- Holds the bearing on which a tilting headstock hangs, one in each of two welded stands.
- Bearing: spherical plain, 40 bore, outer ring 62 across and 22 wide, inner ring 28 wide, its ball 53 across. The inner ring's outer end is flush with the stand's face, on the headstock's side.
- The stands are box tubes: one 60 mm deep with 5 mm walls, one 120 mm deep with 8 mm walls. One design must serve both.
- A 40 mm pin enters from the headstock's side.
- Load: up to 6 kN across the axis, with slow tilting through 90 degrees.
- The stand is welded and painted. 120 a year.

Tube walls of 5 and 8 mm can't seat a 22 mm wide bearing, so a thick ring is welded into the stand and carries it. I turn it from S235 hollow bar, which welds readily.

It is 90 mm across and 60 long. In the slim stand it reaches both walls; in the deep one it hangs in the wall next to the headstock, which is enough for 6 kN.

The bearing's seat is 61.98 mm, a light press on the 62 ring, and 25 mm deep. The inner ring is 3 mm wider on each side, so a 22 mm outer ring against the shoulder brings the inner one flush. Behind the seat the bore narrows to 56: that leaves a 3 mm shoulder and still clears the 53 mm ball.

Welding will pull the bore oval, so the seat is first turned to only 61 mm, which leaves 0.49 mm a side, and is bored to 61.98 on the welded stand. The program shows it finished.

The part in FreeCAD (millimetres):

```python
"""Stand sleeve, its seat as finished on the welded stand."""

import FreeCAD as App
import Part
from FreeCAD import Vector

TIGHT = 0.02
DRIVE_STAND_D = 60
SLEEVE_D = 90
BALL_W = 28
RACE_D = 62
RACE_W = 22
RACE_FIT, RACE_SEAT = RACE_D - TIGHT, (BALL_W + RACE_W) / 2
SLEEVE = [(RACE_FIT, 0, 1), (SLEEVE_D, 0, 2), (SLEEVE_D, -DRIVE_STAND_D, 2), (56, -DRIVE_STAND_D), (56, -RACE_SEAT), (RACE_FIT, -RACE_SEAT)]


def corners_of(shape):
    """(radius, z) round a turned section that is given as (diameter, z) or (diameter, z, chamfer)."""
    points, out = [Vector(row[0] / 2, 0, row[1]) for row in shape], []
    for k, (p, row) in enumerate(zip(points, shape)):
        beside = (points[k - 1], points[(k + 1) % len(points)])
        out += [p + (q - p).normalize() * row[2] for q in beside] if len(row) > 2 else [p]
    return [(p.x, p.z) for p in out]


def turned(shape):
    points = [Vector(r, 0, z) for r, z in corners_of(shape)]
    section = Part.Face(Part.makePolygon(points + points[:1]))
    return section.revolve(Vector(0, 0, 0), Vector(0, 0, 1), 360)


result = turned(SLEEVE)
Part.show(result)
```
